A coupling is needed for 800 robots a year, to join a servo motor's shaft to the shaft of the elbow's reducer in line with it. Both carry the same 30 mm involute spline, module 1 with 28 teeth. From the motor's shoulder its spline runs for 38 mm. The other shaft's spline lies between 40.5 and 66.5 mm from that shoulder, followed by a neck, and its thick middle begins at 80.5 mm. The torque is up to 72 N m, reversing, at 3,000 rpm. The coupling is put in through a 56 mm hole before the motor, and it must not be able to wander off either spline.

Since both splines are alike, one broach can pass straight through a plain bush. That also lines the two shafts up on a single bore.

A length of 80 mm fills the space between the motor's shoulder and the other shaft's thick middle, with half a millimetre to spare. Neither end can slip off, and no screw or ring is needed. Both splines are covered over their whole length.

An outside diameter of 40 mm leaves 5 mm of wall over the spline and 8 mm all round in the hole. At 72 N m the wall sees 8 MPa in shear, and the shorter spline's flanks press with about 4 MPa. Strength is ample; 42CrMo4 is there for wear on the flanks, because the torque reverses all day. The bush is turned from bar and broached.

The part in CadQuery (millimetres):

```python
"""A3 sleeve."""

import math
import cadquery as cq


def polar(radius, angle, x=0, y=0):
    return x + radius * math.cos(math.radians(angle)), y + radius * math.sin(math.radians(angle))


EDGE = 0.5
A3_SLEEVE_LENGTH = 80
A3_SLEEVE_D = 40


def spline_hole(d):
    """The broach's outline for a spline of module 1 and outside diameter d."""
    teeth, corners = d - 2, []
    slope = math.tan(math.radians(20 + 90 / teeth))
    for k in range(teeth):
        for rise, side in ((1.05, -1), (-0.8, -1), (-0.8, 1), (1.05, 1)):
            r = teeth / 2 + rise
            corners.append(polar(r, 360 * k / teeth + side * math.degrees(math.asin((math.pi / 4 - 0.01 + rise * slope) / r))))
    return corners


def spline_bore(d):
    """The hole that the broach starts from."""
    return d - 4


spline = 30

broach = cq.Workplane("XY").polyline(spline_hole(spline)).close().extrude(A3_SLEEVE_LENGTH)

sleeve = (
    cq.Workplane("XY")
    .circle(A3_SLEEVE_D / 2)
    .circle(spline_bore(spline) / 2)
    .extrude(A3_SLEEVE_LENGTH)
    .edges("%CIRCLE")
    .chamfer(EDGE)
    .cut(broach)
)

result = sleeve
```
